Please design the upright that joins a track to the body of a tracked slope mower. We need 800 a year, with left and right interchangeable. Datum: x rearward, z up from the ground.

- Gearbox on the inner face: 84 mm nose at x 160, z 340; four M10 bolts on a 110 mm circle, at 45 degrees.
- Fixed 20 mm lift axles at (-312, 270) and (170, 250).
- Two track-beam caps, 5 mm thick, underside at z 140, meet the outer face from x -205 to -95 and from 115 to 255.
- Gussets, 5 mm thick, are welded onto the caps and the outer face: one at x -115, 55 mm deep at its foot and up to z 265, and two at x 122 and 240, 105 mm deep and up to z 280.
- A 30 mm square post with a 3 mm wall is welded on inside, x 62 to 92, from z 234 up to z 422.
- Also inside, 30 mm square cross tubes meet the plate at (-370, 260) and (360, 249), and a 40 x 70 mm box lies along it from x 228 to 336, z 240 to 310.
- The nose skin starts at x -393, z 236 and leans forward 10.5 degrees.
- The electrical box fills everything behind x 336 above z 264.

On a side slope one track, 85 mm outboard, may carry 2.5 kN. The sprocket pulls with up to 4.7 kN. Expect wet grass.

Gearbox, axles, caps and post all meet this piece at one upright plane, so a flat plate does the job, once the gussets and the post stiffen it. It is laser-cut from 5 mm S355, and with no bends one blank serves both sides.

Two legs reach down to z 132, past the caps' underside, and stand 8 mm beyond each cap fore and aft, which leaves room for weld. At their narrowest they are 126 and 156 mm wide. The track's 2,500 × 85 = 213 N m over both gives 213,000 / (282 × 25 / 6) = 181 MPa, about half the yield. But the sprocket's pull comes back through the track's idlers and lifts the beam as well: (2,500 + 4,700) × 85 = 612 N m, which gives 521 MPa, far past the yield of 355 MPa. The bare legs don't hold that, so the gussets must be welded on before the machine is driven. At z 200 the front gusset still stands 35 mm out, and leg and gusset together have a section modulus of 2,230 mm³; half the moment then gives 306,000 / 2,230 = 137 MPa. The rear leg has two deeper gussets and is stronger. Above z 200 the legs join into one plate at least 650 mm long, where even the bare sheet comes down to 612,000 / (650 × 25 / 6) = 226 MPa.

A tower rises to z 408 round the gearbox and to 426 beside the post. The sprocket's 4,700 × 85 = 400 N m bends it. At its root, z 312, the gearbox's hole leaves 110 of its 173 mm of plate, which alone would see 400,000 / (110 × 25 / 6) = 873 MPa and yield, so the post has to take this: its 30 × 30 × 3 tube has 2,660 mm³, which gives 150 MPa. The gearbox's nose has an 84.4 mm hole, its bolts 11 mm holes, and the lift axles 20.3 mm holes, so that they can be pushed in from outside. The front edge follows the nose, and the rear is notched under the electrical box. There is also a 5 mm wide slit near the front.

The part in CadQuery (millimetres):

```python
"""Chassis side."""

from math import cos, radians, sin, tan
import cadquery as cq

SKIN = 2
PLATE = 5
CLEAR = {4: 4.5, 5: 5.5, 6: 6.6, 8: 9, 10: 11, 12: 13}  # clearance holes, by thread
CHASSIS_TOP = 312
CHASSIS_LOW = 200
TOWER = (62, 235)  # where the chassis rises to carry gearbox and actuator
CROSS_TUBE = 30
CHASSIS_SLIT = ((-283, 272), (-229, 272))
NOSE_LEAN = 10.5
NOSE_FOOT = (-395, 236)
BOX_FRONT = 336
BOX_FLOOR = 264
CARCASS, TREAD = 13, 15
WHEEL_R = 82
AXLE_Z = WHEEL_R + CARCASS + TREAD
BEAM_H = 60
BEAM_TOP = AXLE_Z + BEAM_H / 2
FRONT_CAP = (-205, -95)
REAR_CAP = (115, 255)
SPROCKET_AT = (160, 340)
MOTOR_RISE = 68
GEARBOX_PCD = 110
GEARBOX_PILOT = 84
PIVOTS = ((-312, 270), (170, 250))
PUSH_CRANK = 146
LIFT_SWING = 20
ACTUATOR_IN, ACTUATOR_STROKE = 270, 100


def polar(r, angle, about=(0, 0)):
    return about[0] + r * cos(radians(angle)), about[1] + r * sin(radians(angle))


PUSH_PIN = polar(PUSH_CRANK, 90 + LIFT_SWING, PIVOTS[0])
ANCHOR_PIN = (PUSH_PIN[0] + ACTUATOR_IN + ACTUATOR_STROKE, PUSH_PIN[1])
POST_TOP = round(ANCHOR_PIN[1] + CROSS_TUBE / 2)
GEARBOX_BOLTS = [polar(GEARBOX_PCD / 2, 45 + 90 * k) for k in range(4)]


def nose_edge(z):
    """Where the sides end, just inside the nose."""
    return NOSE_FOOT[0] + SKIN + 0.05 - (z - NOSE_FOOT[1]) * tan(radians(NOSE_LEAN)), z


def plate(corners):
    """A polygonal plate; a corner given as (x, z, r) is rounded."""
    body = (
        cq.Workplane("XZ", origin=(0, -PLATE / 2, 0))
        .polyline([c[:2] for c in corners])
        .close()
        .extrude(-PLATE)
    )
    for x, z, r in (c for c in corners if len(c) > 2):
        body = body.edges("|Y").edges(cq.selectors.NearestToPointSelector((x, 0, z))).fillet(r)
    return body


def make_chassis_side():
    leg_z, motor_z = BEAM_TOP - 8, SPROCKET_AT[1] + MOTOR_RISE
    side = plate([
        nose_edge(CHASSIS_TOP), nose_edge(NOSE_FOOT[1]), (-370, CHASSIS_LOW, 25),
        (FRONT_CAP[0] - 30, CHASSIS_LOW, 20), (FRONT_CAP[0] - 8, leg_z, 5), (FRONT_CAP[1] + 8, leg_z, 5), (FRONT_CAP[1] + 25, CHASSIS_LOW - 20, 20),
        (REAR_CAP[0] - 25, CHASSIS_LOW - 20, 20), (REAR_CAP[0] - 8, leg_z, 5), (REAR_CAP[1] + 8, leg_z, 5), (REAR_CAP[1] + 35, CHASSIS_LOW + 20, 20),
        (385, CHASSIS_LOW + 20, 10), (385, BOX_FLOOR), (BOX_FRONT, BOX_FLOOR), (BOX_FRONT, CHASSIS_TOP), (TOWER[1], CHASSIS_TOP),
        (TOWER[1], motor_z, 3), (TOWER[0] + CROSS_TUBE + 4, motor_z, 3), (TOWER[0] + CROSS_TUBE + 4, POST_TOP + 4, 3), (TOWER[0], POST_TOP + 4, 3), (TOWER[0], CHASSIS_TOP)])
    (x0, z0), (x1, _) = CHASSIS_SLIT
    return (
        side.pushPoints([SPROCKET_AT]).hole(GEARBOX_PILOT + 0.4)
        .pushPoints([(SPROCKET_AT[0] + x, SPROCKET_AT[1] + z) for x, z in GEARBOX_BOLTS]).hole(CLEAR[10])
        .pushPoints(PIVOTS).hole(LIFT_BUSH[0] + 0.3)
        .pushPoints([((x0 + x1) / 2, z0)]).slot2D(x1 - x0 + 5, 5).cutThruAll()
    )


LIFT_BUSH = (20, 23, 16.5, 30, 1.5)

result = make_chassis_side()
```
